One pole of a 40 A battery connector. It mates with an identical part turned over.

Datum: the rear face of a throat 6.4 mm wide, whose floor is the contact's bed. The chamber behind it is 10 mm wide, 16.7 long and 9.2 high, with its floor 1.9 below the bed, but over its front 5 mm the roof is 5.9 above the bed. The mating plane lies 2.7 mm above the bed at the datum, and the bed falls away from it at 0.6° toward the mouth. Mated, the throat faces are 57.1 mm apart, and the contacts rest just past a snap point. Stay 3 mm behind the housing's mouth, 38.8 mm ahead.

A leaf spring presses it toward the mating plane from above, 24 mm ahead. There its underside is 5.6 mm above the bed's plane. The leaf's tip, 32.8 mm ahead and 5.2 to 6 mm above that plane, must stop the contact moving back, and the throat's face must stop it moving forward, each against 45 N.

The lead is 8.4 mm² of copper strands, 3.7 mm across. Make 80,000 a year.

Since a separate leaf gives the force, this part only has to conduct and keep its shape. I stamp it from 1.5 mm copper, 6 mm wide, and silver plate it for the wiping joint. The narrowest section, 5.6 x 1.5 mm, carries 40 A at 4.8 A/mm², the same as the lead.

The blade lies on the bed, then rises at 45° and turns into a nose with a 20° ramp on each side. The nose is 29.7 mm ahead of the throat's face. Mated, the two noses have passed each other by 2.3 mm and rest on the inner ramps, which gives the snap.

Beyond the nose the end curls up into a hook in front of the leaf's tip, so a push from the mate goes into the leaf. The tip stays 4 mm behind the mouth. At the back the strip widens to one side, and this shoulder stops on the throat's face.

The lead is crimped in a rolled barrel of 4 mm bore, 9 mm long.

The model, in CadQuery:

```python
"""Contact. It points along +y from its rear end at y = 0, and its underside lies on the bed at z = 0.

The throat's rear face, the brief's datum, is at y = 14.7.
"""

import math

import cadquery as cq

CONTACT_T = 1.5
CONTACT_R = 1.5
CONTACT_W = 6
CONTACT_RUNS = ((32.7, 45), (3.9, -65), (4.5, 40), (2.1, 80))  # blade, riser, detent ramp, lead-in ramp with its curled hook
BARREL_BORE, BARREL_L, BARREL_CURL, RELIEF = 4, 9, 300, 1.5  # for a bundle of strands 3.7 across
NECK_W, NECK_L = 5.6, 14.5
BARREL_X = (NECK_W - BARREL_BORE / 2 - CONTACT_T) / 2


def block(xs, ys, zs):
    """A block between these limits."""
    size = [b - a for a, b in (xs, ys, zs)]
    return cq.Workplane("XY").box(*size, centered=False).translate((xs[0], ys[0], zs[0]))


def strip(runs, thickness, radius, width):
    """A bent strip that starts along +y with its underside on z = 0."""
    # Middle of the strip and its heading at the ends of each line and at the middle and end of each bend
    stations = [(0, thickness / 2, 0)]
    for length, angle in runs:
        y, z, way = stations[-1]
        bend = math.copysign(radius + thickness / 2, angle)
        centre_y = y + length * math.cos(way) - bend * math.sin(way)
        centre_z = z + length * math.sin(way) + bend * math.cos(way)
        for part_of_bend in (0, 0.5, 1):
            w = way + math.radians(angle) * part_of_bend
            stations.append((centre_y + bend * math.sin(w), centre_z - bend * math.cos(w), w))

    half = thickness / 2
    under = [(y + half * math.sin(w), z - half * math.cos(w)) for y, z, w in stations]
    over = [(y - half * math.sin(w), z + half * math.cos(w)) for y, z, w in reversed(stations)]

    profile = cq.Workplane("YZ").moveTo(*under[0])
    for start, middle, end in zip(under[1::3], under[2::3], under[3::3]):
        profile = profile.lineTo(*start).threePointArc(middle, end)
    profile = profile.lineTo(*over[0])
    for middle, start, line_start in zip(over[1::3], over[2::3], over[3::3]):
        profile = profile.threePointArc(middle, start).lineTo(*line_start)
    return profile.close().extrude(width / 2, both=True)


# Stiff silver-plated blade whose nose has a 20 degree ramp each way, and a hook that latches over its spring
# Its round barrel is drawn as rolled in the die, before it is crimped on the lead
edge = BARREL_X - NECK_W
barrel = (
    strip(((NECK_W, BARREL_CURL),), CONTACT_T, BARREL_BORE / 2, BARREL_L)
    .rotate((0, 0, 0), (0, 0, 1), -90)
    .translate((edge, BARREL_L / 2, 0))
)
result = (
    strip(CONTACT_RUNS, CONTACT_T, CONTACT_R, CONTACT_W)
    .cut(block((BARREL_X, CONTACT_W), (0, BARREL_L + RELIEF), (0, CONTACT_T)))
    .union(block((edge, 0), (0, NECK_L), (0, CONTACT_T)))
    .union(barrel)
)
```
